- This shaft carries a whole robot leg from one side and lets it swing fore and aft at the hip. Four are needed a year.
- Datum: the flat inner wall of the hip housing, z = 0, with z pointing away from it along the axis.
- Hip housing: a 7 mm locating hole on the axis, through a 2.6 mm wall, and four M2.5 threads in a square on a 14 mm circle.
- Bearings: two ball bearings, 6 × 17 × 6 mm, 15 mm over both, with a spacer between their inner rings. The inner rings are about 9.7 mm across. The fixed bearing block is flush with the first bearing and must not touch anything that turns.
- Drive lever: a hub 5.5 mm long with a 4.5 mm square bore, next to the second bearing, held by an M4 nut.
- Load: 3 N m of bending at the first bearing, 1.6 N m of held torque, and up to 455 N across the lever.
- Swing: 90° forward, 20° back. Dry laboratory.

Bending settles the steel. A 6 mm journal has a section modulus of 21.2 mm³, so 3 N m gives 141 MPa. Tempered 42CrMo4 carries that with ample reserve and needs no heat treatment after turning.

Pilot, flange, collar and journal are turned in one chucking, so the bearings run true to the housing. The flange is 20.5 mm across and 2.5 mm thick, with four countersunk holes that keep the screw heads below the bearing block. A collar 7.2 mm across and 1 mm high touches only the inner ring and holds the block 1 mm off the flange.

The free end is milled to a 4.44 mm square, 0.03 mm clear on each side of the lever's bore. It stops 0.5 mm short of the hub's end, so the M4 nut clamps the hub and not the shaft. Friction then carries the torque. If the clamp slips, the square catches the lever after about 0.9°.

The model, in OpenSCAD:

```openscad
// Hip spindle. Of hip pitch.

$fn = 96;

M4 = 4;
M25_CLEAR = 2.9;
M25_SINK = 5.6;
LEAD_IN = 0.3;
PILOT_PLAY = 0.05;
HIP_PAIR_SPAN = 15;          // F606ZZ, the length over both
SPINDLE_D = 6;
SPINDLE_SHOULDER = 1;
SPINDLE_SHOULDER_D = 7.2;
SPINDLE_COLLAR = 8;
SPINDLE_FLANGE_D = 20.5;
SPINDLE_FLANGE_T = 2.5;
SPINDLE_PCD = 14;
SPINDLE_PILOT_D = 7;
SPINDLE_PILOT_H = 0.9;
SQUARE = 4.5;
SQUARE_PLAY = 0.06;
HUB_L = 5.5;
SPINDLE_THREAD = 6;
SPINDLE_RELIEF_D = 3.1;
SPINDLE_RELIEF = 1.1;
SPINDLE_BASE = SPINDLE_FLANGE_T + SPINDLE_SHOULDER;
SQUARE_ROOT = SPINDLE_BASE - 0.3;                // each further by the pair's span
SQUARE_END = SPINDLE_BASE + HUB_L - 0.5;
SPINDLE_HOLES = [for (i = [-1, 1], k = [-1, 1]) [i, k] * SPINDLE_PCD / sqrt(8)];
eps = 0.01;


// A hole down from z = 0, with a 90 degree sink of that diameter.
module hole(d, depth, sink) {
    translate([0, 0, -depth - eps])
        cylinder(d = d, h = depth + 2 * eps);
    translate([0, 0, -(sink - d) / 2])
        cylinder(r1 = d / 2, r2 = sink / 2 + eps, h = (sink - d) / 2 + eps);
}

// Pilot, flange, collar, journal and M4 end; the flange bears on z = 0. The bar is bought quenched and tempered.
module spindle_profile(span) {
    pilot = (SPINDLE_PILOT_D - PILOT_PLAY) / 2;
    journal = SPINDLE_D / 2;
    end = SQUARE_END + span;
    tip = end + SPINDLE_THREAD;
    polygon([
        [0, -SPINDLE_PILOT_H],
        [pilot - LEAD_IN, -SPINDLE_PILOT_H],
        [pilot, LEAD_IN - SPINDLE_PILOT_H],
        [pilot, 0],
        [SPINDLE_FLANGE_D / 2, 0],
        [SPINDLE_FLANGE_D / 2, SPINDLE_FLANGE_T],
        [SPINDLE_SHOULDER_D / 2, SPINDLE_FLANGE_T],
        [SPINDLE_SHOULDER_D / 2, SPINDLE_BASE],
        [journal, SPINDLE_BASE],
        [journal, end - LEAD_IN],
        [journal - LEAD_IN, end],
        [SPINDLE_RELIEF_D / 2, end],
        [SPINDLE_RELIEF_D / 2, end + SPINDLE_RELIEF],
        [M4 / 2, end + SPINDLE_RELIEF],
        [M4 / 2, tip - 0.5],
        [M4 / 2 - 0.5, tip],
        [0, tip]
    ]);
}

module spindle(span) {
    difference() {
        rotate_extrude()
            spindle_profile(span);
        translate([0, 0, SQUARE_ROOT + span])
            linear_extrude(2 * HUB_L)
                difference() {
                    circle(SPINDLE_COLLAR);
                    square(SQUARE - SQUARE_PLAY, center = true);
                }
        for (p = SPINDLE_HOLES)
            translate([p[0], p[1], SPINDLE_FLANGE_T])
                hole(M25_CLEAR, SPINDLE_FLANGE_T, M25_SINK);
    }
}

spindle(HIP_PAIR_SPAN);
```
